The front wheel's upright needs a foot that joins it to the lower ball joint. Datum: the centre of the ball.

- The upright is a 12 mm steel plate. Its inner face is 33 mm outboard, and its lower edge is 24 mm up and 80 mm wide.
- The joint's stud points up. Its cone is 16 mm across at 24 mm above the ball, tapers 1:8 and is 11 mm long. A flange nut 26 mm across pulls it in from above.
- The half shaft's rubber boot passes 65 mm above the ball.

Hard cornering or a kerb puts 5 kN through the ball in any horizontal direction; the strut carries the weight. Two per vehicle, ten vehicles a year, in grit and water.

A tapered stud only locks if its cone ends inside the plate, so an 11 mm cone asks for 12 mm of thickness. That also matches the upright it is welded to.

The blank is laser-cut from S355 with a 13 mm pilot hole. The hole is then milled to the 1:8 cone, 16 mm wide at the bottom where the stud enters. The root's bevel is milled from the same side.

The root is 64 mm wide, which leaves 8 mm of the upright on each side for the weld. The plate narrows to 40 mm beyond the nut, with 14 mm corners.

The ball sits 30 mm below the plate's middle, so 5 kN sideways bends it with 150 N m. That is 98 MPa at the root. Across the hole, where 34 mm of plate remains, it is at most about 185.

The foot's underside is flush with the upright's lower edge, so a fillet fits only on the top and the sides; with a 5 mm throat it would see about 340 MPa from the same 150 N m, and about 240 is allowed. The root's lower edge therefore has a 6 mm bevel at 45 degrees, to be welded full from below as well. Even without the side fillets, the top fillet and the filled bevel see only about 70 MPa.

CAD program (build123d, mm):

```python
"""Knuckle foot. The origin is the middle of the plate on the stud's axis, 30 mm above the ball's centre; x points outboard, z up."""

import math
from build123d import *

FRONT_TRACK = 1150
BEARING_BACK = -30
UPRIGHT_T = 12
BALL_X = 500
KNUCKLE_X = FRONT_TRACK / 2 + BEARING_BACK - UPRIGHT_T
STUD_D, STUD_TAPER, STUD_PILOT = 16, 1 / 8, 13  # the ball studs' 1:8 cone, ISO 7803
ROOT_BEVEL = 6  # at 45 degrees, welded full from below
UP = (0, 0, 1)


def toward(point, way):
    """A place whose z axis points that way."""
    return Plane(point, z_dir=way).location


def outline(corners):
    """A flat outline through corners (u, v), or (u, v, radius) where they are rounded."""
    points, edges, stops = [Vector(corner[:2]) for corner in corners], [], []
    for before, point, after, corner in zip(points[-1:] + points, points, points[1:] + points[:1], corners):
        back, ahead, radius = (before - point).normalized(), (after - point).normalized(), sum(corner[2:])
        half = math.radians(back.get_angle(ahead)) / 2
        stops.append((point + back * radius / math.tan(half), point + ahead * radius / math.tan(half)))
        if radius:
            edges.append(Edge.make_tangent_arc(stops[-1][0], -back, stops[-1][1]))
    edges += [Edge.make_line(a[1], b[0]) for a, b in zip(stops, stops[1:] + stops[:1])]
    face = Face(Wire(edges))
    return face if face.normal_at().Z > 0 else -face


def plate(thickness, corners, holes=(), windows=(), plane=Plane.XY):
    """A laser-cut plate about its middle plane, with holes (u, v, diameter) and windows."""
    with BuildPart() as piece:
        with BuildSketch(plane):
            add(outline(corners))
            for u, v, d in holes:
                with Locations((u, v)):
                    Circle(d / 2, mode=Mode.SUBTRACT)
            for window in windows:
                add(outline(window), mode=Mode.SUBTRACT)
        extrude(amount=thickness / 2, both=True)
    return piece.part


def knuckle_foot_blank():
    return plate(UPRIGHT_T, [(KNUCKLE_X - BALL_X, -32), (KNUCKLE_X - BALL_X, 32), (-22, 20, 14), (-22, -20, 14)], [(0, 0, STUD_PILOT)])


blank = knuckle_foot_blank()
at = (0, 0, 0)
way = UP

with BuildPart() as piece:
    add(blank)
    with Locations(toward(at, way)):
        Cone(STUD_D / 2, (STUD_D - STUD_TAPER * UPRIGHT_T) / 2, UPRIGHT_T, mode=Mode.SUBTRACT)
    chamfer(piece.edges().filter_by(Axis.Y).group_by(Axis.Z)[0].sort_by(Axis.X)[-1], ROOT_BEVEL)  # the root's lower edge

result = piece.part
```
